The walls and roof of a 16 litre disinfectant tank, which stands on a robot's sprayer and lifts off by hand, even full (160 N of liquid). Heights are from the robot's floor, plan sizes from its axis.

- Sprayer: a step, 360.5 x 368.5 at height 605, 8 high, narrowing upward by 2 degrees a side. The tank must find it easily.
- Separate floor, bonded in from below: 358.8 x 366.8, top face at 627. Its central fog pipe, bore 82.6, ends at 805.
- On the roof, at 808: a collar 128 across, and two lids, 3.5 thick, together 291 x 325, from 148 before the axis to 177 behind it. Their lips, 65 x 219, enter filling mouths centred at x = ±103. Spills must run into the tank.
- Front: a level window, 17.7 x 131.7, centred at 698.
- A hose, 12 thick, stands behind the tank up to 698, its near side 192 behind the axis.
- Needed: 2,000 a year.

I mould the tank in ABS as an upturned cup. The walls are 3 mm thick and lean by 2 degrees, which continues the sprayer's lines and lets the core out. Inside, 16 litres stand about 130 mm deep, some 40 below the roof.

**Foot.** The walls thin to a 2.2 mm skirt that slips over the step with 0.6 mm of play a side and a chamfered lead-in.

**Floor.** The thinning leaves a ledge of 0.8 mm, but the floor has 0.7 mm of play and would hardly catch it. Sixteen ribs, 3 mm deep at their lower ends, which lie at 627, give it a sure stop while it is bonded.

**Roof.** The top is at 812, with edges of R20. A recess down to 808 takes the lids almost flush. Within it lies a tray 4 mm deeper, which leads spills into the mouths and leaves an island for the collar.

A slide in the mould forms the window's slot.

**Grip.** The smooth walls close in upward, so that at a friction of 0.3 each palm would have to press with some 350 N to lift liquid and tank, about 185 N together, and the mouths offer only 3 mm edges over the disinfectant. So two bow handles, moulded apart in ABS, are bonded with methacrylate to the front and rear walls, from 760 to 790. Each has 120 x 35 clear for the hand and two feet of 25 x 30, which in front stand either side of the window. A foot carries 46 N, 42.5 mm off the wall: this puts about 0.5 N/mm2 on its bond and bends the wall to some 13 N/mm2, a third of what ABS bears. The front bar lies just above the full level, but hides a strip of the window from whoever stands before it: with the eyes at 1,600, about 670 to 730 from 0.5 m off the wall, and 715 to 760, the full level with it, from 1 m. To read the whole window, one must stoop.

The part in CadQuery (millimetres):

```python
"""Tank."""

import math
import cadquery as cq

WALL = 3
COVE = WALL / 2
RIM_Z = 492
BODY_W, BODY_D, BODY_R, BODY_DRAFT = 374, 382, 34, 2
BODY_SLOPE = math.tan(math.radians(BODY_DRAFT))
SEAM_Z = 605
SKIRT = 2.2
SKIRT_LEAD = 0.6
TANK_TOP, TANK_EDGE = 812, 20
LID_X = 146
LID_FRONT = -148
LID_R = 18
LID_Z = 808
FILL_X, FILL = 103, (66, 220)  # filling mouths under the lids
TRAY, TRAY_Y, TRAY_R, TRAY_DEEP, TRAY_ISLAND = (282, 302), 9, 14, 4, 134  # sunk under the lids, it leads spills into the mouths
TANK_FLOOR_Z, PIPE_R = 624, 41.3
FLOOR_STOP, FLOOR_STOPS = (1.4, 3, 130), (-120, -40, 40, 120)  # ribs in the tank on which its floor is laid for bonding
WINDOW, WINDOW_Z = (18, 132), 698
GRIP, GRIP_Z, GRIP_H = (120, 35), 760, 30  # what each handle leaves clear for the hand, its underside and its height
GRIP_FOOT, GRIP_BAR, GRIP_BEND = 25, 15, 25


def on_body(azimuth, z):
    """A level place on the tapering wall of sprayer base or tank, with its y inward."""
    r = (BODY_W if azimuth % 180 else BODY_D) / 2 - (z - RIM_Z) * BODY_SLOPE
    return cq.Location((0, 0, 0), (0, 0, 1), azimuth) * cq.Location((0, -r, z))


def upright(z):
    """An upright plane at the front wall, with its normal outward."""
    return cq.Plane.named("XZ", on_body(0, z).toTuple()[0])


def oblong(w, h, r=0, z=0):
    """A rectangle with corners of radius r."""
    sketch = cq.Sketch().rect(w, h)
    if r:
        sketch = sketch.vertices().fillet(r)
    return sketch.moved(cq.Location(cq.Vector(0, 0, z)))


def pad(w, h, r, z0, z1, on="XY", draft=0):
    """An oblong that rises from z0 to z1 and narrows on its way by the draft."""
    base = oblong(w, h, r, z0)
    if not draft:
        return cq.Workplane(on).placeSketch(base).extrude(z1 - z0)
    less = abs(z1 - z0) * math.tan(math.radians(draft))
    end = oblong(w - 2 * less, h - 2 * less, r and r - less, z1)
    return cq.Workplane(on).placeSketch(base, end).loft(ruled=True)


def inside_corners(part, *levels):
    """The edges in which two faces meet in a sharp hollow and that lie level at these heights."""
    shape, solid = part.val(), part.solids().val()

    def hollow(edge):
        heights = [edge.positionAt(t).z for t in (0, 0.5, 1)]
        if not any(all(abs(h - z) < 0.01 for h in heights) for z in levels):
            return False
        faces = edge.ancestors(shape, "Face").Faces()
        if len(faces) != 2:
            return False
        middle = edge.positionAt(0.5)
        a, b = (face.normalAt(middle) for face in faces)
        return math.degrees(a.getAngle(b)) > 30 and solid.isInside(middle + (a - b) * 0.05)

    return part.edges().filter(hollow)


def plan(z, inset=0):
    """The section of sprayer base and tank at height z."""
    less = (z - RIM_Z) * BODY_SLOPE + inset
    return oblong(BODY_W - 2 * less, BODY_D - 2 * less, BODY_R - less, z)


def between(low, high):
    """The solid between two sections."""
    return cq.Workplane("XY").placeSketch(low, high).loft(ruled=True)


def tank_body(inset=0):
    """The tank as a solid, with the recess for the lids, which runs out at the rear, and the closed tray within it."""
    low = LID_Z - TRAY_DEEP - inset
    high = LID_Z - low
    island_r = TRAY_ISLAND / 2 - inset
    island = cq.Solid.makeCone(
        island_r, island_r - high * math.tan(math.radians(3)), high, cq.Vector(0, 0, low)
    )
    tray = pad(
        TRAY[0] + 2 * inset, TRAY[1] + 2 * inset, TRAY_R + inset, low, LID_Z,
        cq.Plane.named("XY", (0, TRAY_Y, 0)), draft=-3,
    ).cut(cq.Workplane(obj=island))

    recess = pad(
        2 * (LID_X + inset), BODY_D + 2 * inset, LID_R + inset, LID_Z - inset, TANK_TOP + 1,
        cq.Plane.named("XY", (0, LID_FRONT + BODY_D / 2, 0)), draft=-3,
    )
    if not inset:
        recess = recess.faces("<Z").edges().fillet(COVE)

    return (
        between(plan(SEAM_Z - inset, inset), plan(TANK_TOP - inset, inset))
        .faces(">Z").edges().fillet(TANK_EDGE - inset)
        .cut(recess)
        .cut(tray)
    )


def tank_slot():
    return (
        cq.Workplane(upright(WINDOW_Z))
        .workplane(offset=-WALL - 4)
        .slot2D(WINDOW[1], WINDOW[0], 90)
        .extrude(WALL + 4 + 8)
    )


def tank_grip():
    """A bow handle, moulded apart and bonded to the wall; its hollow opens outward. What reaches into the tank is cut away with the room."""
    (wide, clear), reach = GRIP, GRIP[1] + GRIP_BAR
    level = cq.Plane(on_body(0, GRIP_Z))
    hollow = pad(
        2 * wide, GRIP_H - 2 * WALL, 0, reach + 1, WALL, upright(GRIP_Z + GRIP_H / 2), draft=1
    ).cut(pad(wide + 2 * WALL, 2 * (clear + WALL), GRIP_BEND + WALL, 0, GRIP_H, level))
    return (
        pad(wide + 2 * GRIP_FOOT, 2 * reach, GRIP_BEND + GRIP_BAR, 0, GRIP_H, level)
        .cut(pad(wide, 2 * clear, GRIP_BEND, 0, GRIP_H, level))
        # blunt to the fingers, below and above; flat faces join the lofted wall surely, small rounds don't
        .faces("<Z or >Z").edges().chamfer(COVE)
        .cut(hollow)
    )


(thick, deep, high), seat = FLOOR_STOP, TANK_FLOOR_Z + WALL
room = tank_body(WALL)
for azimuth in range(0, 360, 90):
    for x in FLOOR_STOPS:
        wall = cq.Plane(on_body(azimuth, seat) * cq.Location((x, 0, 0)))
        room = room.cut(pad(thick, 2 * (WALL + deep), 0, 0, high, wall, -0.6))

grip = tank_grip()
tank = (
    tank_body()
    .union(grip)
    .union(grip.rotate((0, 0, 0), (0, 0, 1), 180))
    .cut(room)
    .cut(between(plan(SEAM_Z - 1, SKIRT), plan(TANK_FLOOR_Z + WALL, SKIRT)))  # rebate for the floor
    .cut(between(plan(SEAM_Z, SKIRT - SKIRT_LEAD), plan(SEAM_Z + 2 * SKIRT_LEAD, SKIRT + SKIRT_LEAD)))
)
tank = inside_corners(tank, LID_Z - TRAY_DEEP, LID_Z - WALL, TANK_TOP - WALL).fillet(COVE)
tank = tank.cut(tank_slot())
tank = tank.cut(cq.Workplane("XY", origin=(0, 0, LID_Z - WALL)).circle(PIPE_R).extrude(WALL))
for x in (-FILL_X, FILL_X):
    tank = tank.cut(pad(*FILL, 20, LID_Z - TRAY_DEEP - WALL, LID_Z, cq.Plane.named("XY", (x, 0, 0))))

result = tank
```
